At the tip of a net arm, an 8 mm steel rod carries a plastic cup that rests on the table's corner, and a thinner steel stay, 3.5 mm, braces it. This small piece ties the two together just behind the cup. Where it sits, the stay's centre is 10.3 mm from the rod's, and the stay runs 5.4° off parallel to it. Allow 50 N along the stay for knocks and the net's pull. On the sides away from the stay the piece must keep within 8 mm of the rod's axis, so that the cup hides it. It is part of a permanent steel frame for indoor use. With two arms on each robot, 2,000 are needed a year.

A flat link with two holes is enough, laser-cut from 2 mm S355 so that it welds to both rods. It is coated with the finished arm.

The larger hole is 8.1 mm and slips over the rod. The smaller is 3.75 mm. A 3.5 mm stay leaning by 5.4° through 2 mm of plate needs about 3.7 mm, so it passes without being forced.

The outline is a slot shape 13 mm wide and 21 mm long. It leaves at least 2.3 mm of steel round each hole, and stands only 6.5 mm from the rod's axis on the far sides, inside the 8 mm allowed.

Along the stay, 50 N acts 6.3 mm from the rod's surface. The plate's section there has a modulus of 13 × 2²/6 = 8.7 mm³, so it bends with 36 MPa, a tenth of the steel's yield.

CAD program (CadQuery, mm):

```python
"""Stay plate."""

import cadquery as cq

BASE_REAR = 152  # rear face of the base
WALL = 2.5  # moulded walls
BLOCK_FRONT = -39
BRACKET_T = 3
NET_HUB_L = 14
FRICTION_T = 2
NET_HUB_Y = BASE_REAR + BRACKET_T + FRICTION_T
NET_Y = NET_HUB_Y + NET_HUB_L / 2
NET_X = 39
UPRIGHT_D = 8
BOOM_D = 8
BOOM_X = 13
BOOM_Z = 745
STAY_D, STAY_OFF, STAY_PLATE_T = 3.5, 7, 2
UPRIGHT_SOCKET = UPRIGHT_D + 0.1
STAY_HOLE = STAY_D + 0.25
CUP_BOSS = 5
CUP_Y = BLOCK_FRONT + WALL  # the cup's floor lies against the table's end, which is at BLOCK_FRONT
STAY_FRONT = cq.Vector(BOOM_X + STAY_OFF, CUP_Y + 0.5, BOOM_Z - STAY_OFF)
STAY_PLATE_Y = CUP_Y + CUP_BOSS
STAY_EYE = cq.Vector(STAY_OFF + (NET_X - STAY_FRONT.x) * (STAY_PLATE_Y + STAY_PLATE_T / 2 - STAY_FRONT.y) / (NET_Y - STAY_FRONT.y), 0, -STAY_OFF)  # from the boom

plate = (
    cq.Workplane("XY")
    .center(4, 0)
    .slot2D(8 + BOOM_D + 5, BOOM_D + 5)
    .center(-4, 0)
    .circle(UPRIGHT_SOCKET / 2)
    .moveTo(STAY_EYE.Length, 0)
    .circle(STAY_HOLE / 2)
    .extrude(STAY_PLATE_T)
)

result = plate
```
